The inlet reed of a vacuum pump opens toward the piston. Something must clamp its root and stop it before the piston can touch it.

- Place: a pocket 2.6 mm deep in the underside of the valve plate. Measured from the fixing screw's axis, it is 9.2 mm wide with a round end 8.6 mm behind. Toward the port it widens to a radius of 6 mm about a point at 19 mm.
- Reed: 0.1 mm thick, 9 mm wide, lying on the pocket's floor. Its port is 6 mm in diameter, centred at 19 mm.
- Permit 1.0 to 1.4 mm of lift at the port's centre, without a sharp bend in the reed.
- The piston comes to 0.33 mm from the plate. Nothing may stand out of the pocket, the M3 screw included.
- Fill as much of the pocket as the air flow allows: space left here spoils the vacuum.
- 40,000 a year.

A stop that also fills the pocket is a thick, sloping block, not a bent strip. Die-cast A380 gives ramp and countersink straight from the tool.

It is 2.4 mm thick. With the reed under it, 2.5 mm of the 2.6 mm pocket is used and the face lies 0.1 mm inside the pocket's mouth. The countersink, 6.7 mm wide, takes an M3 flat-head screw flush.

The flat that clamps the reed ends 4 mm from the screw. From there the face curves away on a 30 mm radius to a slope of 5 degrees, so the reed wraps on it gently. At the port's centre the lift is 1.2 mm.

The block is 9 mm wide and stops at the port's centre, 19 mm from the screw, with 2 mm corners. Air passes round the reed's tip through the wider part of the pocket, while the rest stays filled.

Straight sides would drag in the die. These have 1.5 degrees of draft, narrowing the block from 9 mm at the piston's side to 8.87 mm at the reed.

CAD program (build123d, mm):

```python
"""Keeper. Clamps the inlet reed's root and fills its pocket; the ramp stops the reed at 1.2 of lift, short of the piston.

Drawn upside down: z = 0 lies on the reed and z points down to the piston. x runs from the screw's axis toward the port.
"""

from build123d import *

DRAFT = 1.5
CLEAR = {3: 3.2, 4: 4.5, 5: 5.5, 6: 6.6}
REED_L = 19
REED_W = 9
ROOT_L = 8
KEEPER_T, KEEPER_CORNER, KEEPER_SINK_D, INLET_LIFT, RAMP_BLEND = 2.4, 2, 6.72, 5, 30
CUT = Mode.SUBTRACT

with BuildPart() as keeper:
    with BuildSketch(Plane.XY.offset(KEEPER_T)) as plan:  # widest at the piston's side
        with Locations((-ROOT_L / 2, 0)):
            Rectangle(ROOT_L / 2 + REED_L, REED_W, align=(Align.MIN, Align.CENTER))
            Circle(REED_W / 2)
        fillet(plan.vertices().group_by(Axis.X)[-1], KEEPER_CORNER)
    extrude(amount=-KEEPER_T, taper=DRAFT)
    with BuildSketch(Plane.XZ):
        with BuildLine():
            blend = JernArc((ROOT_L / 2, 0), (1, 0), RAMP_BLEND, INLET_LIFT)
            ramp = PolarLine(blend @ 1, REED_L, INLET_LIFT)
            Polyline(ramp @ 1, (REED_L, -1), blend @ 0)
        make_face()
    extrude(amount=REED_W, both=True, mode=CUT)
    with Locations((0, 0, KEEPER_T)):
        CounterSinkHole(CLEAR[3] / 2, KEEPER_SINK_D / 2, counter_sink_angle=90)  # ISO 10642 M3

result = keeper.part
```
